This housing guides vegetables up to 35 mm across onto a food grater's turning cutter drum and lets slices out at its open front; it is washed by hand, and 50,000 are made a year. Forward from the collar it seats on, which is open to 50.7 mm, the drum has a journal from 13.7 mm behind to 3.2 mm ahead that widens forward from 20.7 to 21 mm, edges sweeping a cone of 24.7 mm radius at 7 mm that opens at 12°, and an 87.2 mm front ring at 81 to 88 mm; behind the collar, a bore, free to 26 mm back except for the drum's drive in its middle, up to 25.4 mm across from 14 mm back, widens forward from 36.4 to 37.3 mm and has slots to 22.5 mm radius from 20.5 mm back, which widen forward from 12.3 to 13 mm at the top and from 9.3 to 10 mm at 120° to each side, and lock lips close 6.5 mm back. Food is pressed down with 50 N, centred 48 mm ahead, by a pusher with a 3 mm wide, 40 mm long rib toward the collar; the opening must stand 100 mm above the edges, the underside at most 60 mm below the axis, and the slots take 12 N m.

Chute, drum case and neck are one ABS moulding with walls of about 2.3 mm, so there is no joint to trap food. The flange is 4.3 mm thick and the chute's rim 3.8 mm, so sink marks may show there. Separate cores leave through mouth, chute and neck.

The chute is about 44 x 40 mm inside at the drum and 49 mm square at its rim. It widens upward for its core and for the pusher. The rim is 146.5 mm above the axis, 108 mm above the highest edge below it. A hooded groove in the rear wall takes the pusher's rib.

The cone follows the edges at 1 mm. The drum runs with 0.2 mm a side in the bore behind and with 0.5 mm a side in the front rim, so it meets its bearings before an edge meets the wall. The rim's radius is 46.5 mm, inside the 60 mm limit.

Three hollow lugs on the neck take the torque. The wide one lets the chute stand only upright. A 60 mm flange seats on the collar, and gussets stiffen the cone behind the chute.

The part in FreeCAD (millimetres):

```python
"""Slicer housing: z runs forward along the drum's axis, y is up, and the collar's front is at z = 135."""

from math import pi, radians, sin, tan

import FreeCAD as App
import Part
from FreeCAD import Vector

SOCKET_FACE = 114
COLLAR_FRONT = 135
LOCK_Z = 128.5
NECK_R, NECK_END, LUG_R, LUG_FLARE = 18, 111, 22.3, 0.35
LUG_Z = LOCK_Z - 0.1  # room for the plating of lock lips and collar, so that the lock closes fully
LUGS = ((90, 12), (210, 9), (330, 9))  # angle and width: the wide lug lets the chute stand only upright
FLANGE_R, CONE_START, CONE_R, CONE_ANGLE, SLICER_WALL = 30, 142, 28, 12, 2.3
RIM_R, RIM_START, MOUTH, GUSSET_L = 46.5, 213.5, 225.5, 17
CHUTE_Z, CHUTE_H, BAND_H = 183, 146.5, 5.5
CHUTE_TOP, CHUTE_FOOT = (54, 54), (47, 41.5)  # along the axis and across it
RIB_W, RIB_L, RIB_X = 3, 40, 26  # turned the wrong way, the pusher lands on its rib before it can wedge or reach the drum
JOURNAL_D, JOURNAL_END, FLOOR_Z, RUNNING_PLAY = 21, 121.2, 138, 0.2

# both put a turned body's axis on z; they differ in where its seam lies
AXIAL = App.Placement(Vector(), App.Rotation(Vector(0, 0, 1), 90) * App.Rotation(Vector(1, 0, 0), 90))  # under the chute
ASIDE = App.Placement(Vector(), App.Rotation(Vector(0, 0, 1), -20) * App.Rotation(Vector(1, 0, 0), 90))  # between gussets


def slope(angle):
    return tan(radians(angle))


def outline(corners, z=0):
    """A closed wire at height z, through corners (x, y) or (x, y, rounding)."""
    points = [Vector(c[0], c[1], z) for c in corners]
    bends = []
    for i, corner in enumerate(corners):
        p = points[i]
        if len(corner) < 3:
            bends.append((p,))
            continue
        rounding = corner[2]
        to_last = (points[i - 1] - p).normalize()
        to_next = (points[(i + 1) % len(points)] - p).normalize()
        half = to_last.getAngle(to_next) / 2
        middle = (to_last + to_next).normalize() * (rounding / sin(half) - rounding)
        length = rounding / tan(half)
        bends.append((p + to_last * length, p + middle, p + to_next * length))
    edges = []
    for i, bend in enumerate(bends):
        edges.append(Part.LineSegment(bends[i - 1][-1], bend[0]).toShape())
        if len(bend) == 3:
            edges.append(Part.Arc(*bend).toShape())
    return Part.Wire(edges)


def turned(*points, placement=AXIAL):
    """A body revolved about the placement's y axis, through corners (r, z) or (r, z, rounding)."""
    body = Part.Face(outline(points)).revolve(Vector(0, 0, 0), Vector(0, 1, 0), 360)
    body.Placement = placement
    return body


def cone_r(z, inset=0):
    return CONE_R - inset + (z - CONE_START) * slope(CONE_ANGLE)


def chute_section(height, grow, rounding):
    """The chute's outline at a height above the axis."""
    along, across = ((a + (b - a) * height / CHUTE_H) / 2 + grow for a, b in zip(CHUTE_FOOT, CHUTE_TOP))
    side = along - across * slope(1)  # ridged for draft
    return outline(
        [
            (side, -across, rounding), (along, 0), (side, across, rounding),
            (-side, across, rounding), (-along, 0), (-side, -across, rounding),
        ],
        height,
    )


# the chute's place on the drum's axis
UPRIGHT = App.Placement(
    Vector(0, 0, CHUTE_Z), App.Rotation(Vector(0, 0, -1), Vector(-1, 0, 0), Vector(0, 1, 0))
)


def chute(low, high, grow, rounding):
    """A length of the chute."""
    body = Part.makeLoft([chute_section(h, grow, rounding) for h in (low, high)], True, True)
    body.Placement = UPRIGHT
    return body


def rim_bridge(inset, back):
    """The rim runs back to the chute."""
    step = RIM_START + SLICER_WALL
    radius, half = RIM_R - inset, CHUTE_FOOT[1] / 2 + 1 - inset
    narrowing = (step - back) * slope(1) if inset else 0
    corners = [
        Vector(-half, 20, step), Vector(half, 20, step),
        Vector(half - narrowing, 20, back), Vector(narrowing - half, 20, back),
    ]
    block = Part.Face(Part.makePolygon(corners + corners[:1])).extrude(Vector(0, RIM_R, 0))
    return block.common(
        turned((0, back), (radius - narrowing, back), (radius, step), (0, step), placement=ASIDE)
    )


def slicer_room():
    step = RIM_START + SLICER_WALL
    room = turned(
        (0, FLOOR_Z), (cone_r(CONE_START, SLICER_WALL) - 0.1, FLOOR_Z, 0.8),
        (cone_r(CONE_START, SLICER_WALL), CONE_START), (cone_r(step, SLICER_WALL), step),
        (RIM_R - SLICER_WALL - 0.1, step), (RIM_R - SLICER_WALL + 0.1, MOUTH), (0, MOUTH),
    )
    return room.fuse(rim_bridge(SLICER_WALL + 0.1, CHUTE_Z + CHUTE_FOOT[0] / 2 + 1))


def lug(angle, z, r, length, width, depth, taper):
    """A block with rounded corners, centred at radius r and drawn from z."""
    sections = []
    for height, grow in ((z, 0), (z + depth, -abs(depth) * slope(taper))):
        x, y, rounding = length / 2 + grow, width / 2 + grow, 1 + grow
        corners = [(r - x, -y, rounding), (r + x, -y, rounding), (r + x, y, rounding), (r - x, y, rounding)]
        sections.append(outline(corners, height))
    return Part.makeLoft(sections, True, True).rotated(Vector(0, 0, 0), Vector(0, 0, 1), angle)


back, neck, bore = COLLAR_FRONT - 0.04, NECK_R + 0.3, JOURNAL_D / 2 + RUNNING_PLAY
housing = turned(
    (0, NECK_END), (NECK_R - 0.6, NECK_END), (NECK_R, NECK_END + 1.5), (neck, LUG_Z), (neck, back - 0.2),
    (FLANGE_R, back + 0.2, 0.5), (FLANGE_R, CONE_START - 0.2, 0.5), (CONE_R, CONE_START),
    (cone_r(RIM_START), RIM_START), (RIM_R, RIM_START + 0.3, 0.5), (RIM_R, MOUTH, 0.8), (0, MOUTH),
)
housing = (
    housing.fuse(chute(10, CHUTE_H, 0, 5))
    .fuse(chute(CHUTE_H - BAND_H, CHUTE_H, 1.5, 6.5))
    .fuse(rim_bridge(0, CHUTE_Z + 20))
)

hood, foot = RIB_W / 2 + 0.8 + SLICER_WALL, CHUTE_H - RIB_L - 0.5  # covers the groove for the pusher's rib
housing = housing.fuse(
    turned(
        (0, foot - SLICER_WALL), (hood - 0.4, foot - SLICER_WALL, 3), (hood, CHUTE_H), (0, CHUTE_H),
        placement=App.Placement(Vector(0, 0, CHUTE_Z - RIB_X), App.Rotation(Vector(0, 1, 0), -90)),
    )
)

# gussets on the cone, behind the chute
gusset_y = FLANGE_R * sin(pi / 4)
gussets = Part.makeBox(1.8, 3 * FLANGE_R, GUSSET_L + 1, Vector(-0.9, -1.5 * FLANGE_R, CONE_START - 1))
gussets = gussets.multiFuse(
    [
        Part.makeBox(3 * FLANGE_R, 1.8, GUSSET_L + 1, Vector(-1.5 * FLANGE_R, y - 0.9, CONE_START - 1))
        for y in (-gusset_y, 0, gusset_y)
    ]
).common(
    turned(
        (0, CONE_START - 1), (FLANGE_R - 0.2, CONE_START - 1),
        (cone_r(CONE_START + GUSSET_L, 0.1), CONE_START + GUSSET_L), (0, CONE_START + GUSSET_L),
        placement=ASIDE,
    )
)
housing = housing.fuse(gussets)

for a, w in LUGS:
    housing = housing.fuse(lug(a, LUG_Z, LUG_R - 3, 6, w + 2 * LUG_FLARE, SOCKET_FACE + 1.5 - LUG_Z, 1.5))
for a, w in LUGS:  # the lugs are hollow
    housing = housing.cut(lug(a, LUG_Z - SLICER_WALL, LUG_R - 6, 7, w - 2 * SLICER_WALL, NECK_END - LUG_Z, -1))

housing = housing.cut(slicer_room()).cut(chute(0, CHUTE_H, -SLICER_WALL, 3))

slots = []
for h, grow in ((foot, 0), (foot + RIB_L + 1, (RIB_L + 1) * slope(0.6))):
    r, inner, outer = (RIB_W + 0.8) / 2 + grow, RIB_X - 6, RIB_X
    slots.append(
        Part.Wire(
            [
                Part.LineSegment(Vector(inner, -r, h), Vector(outer, -r, h)).toShape(),
                Part.Arc(Vector(outer, -r, h), Vector(outer + r, 0, h), Vector(outer, r, h)).toShape(),
                Part.LineSegment(Vector(outer, r, h), Vector(inner, r, h)).toShape(),
                Part.Arc(Vector(inner, r, h), Vector(inner - r, 0, h), Vector(inner, -r, h)).toShape(),
            ]
        )
    )
groove = Part.makeLoft(slots, True, True)
groove.Placement = UPRIGHT
housing = housing.cut(groove)

housing = housing.cut(
    turned(
        (0, NECK_END), (NECK_R - 2.3, NECK_END), (NECK_R - 2.6, back + 0.5, 0.6), (bore + 2.1, back + 0.5, 0.6),
        (bore + 1.9, JOURNAL_END), (bore - 0.15, JOURNAL_END), (bore, FLOOR_Z), (0, FLOOR_Z),
    )
)

result = housing.removeSplitter()
Part.show(result)
```
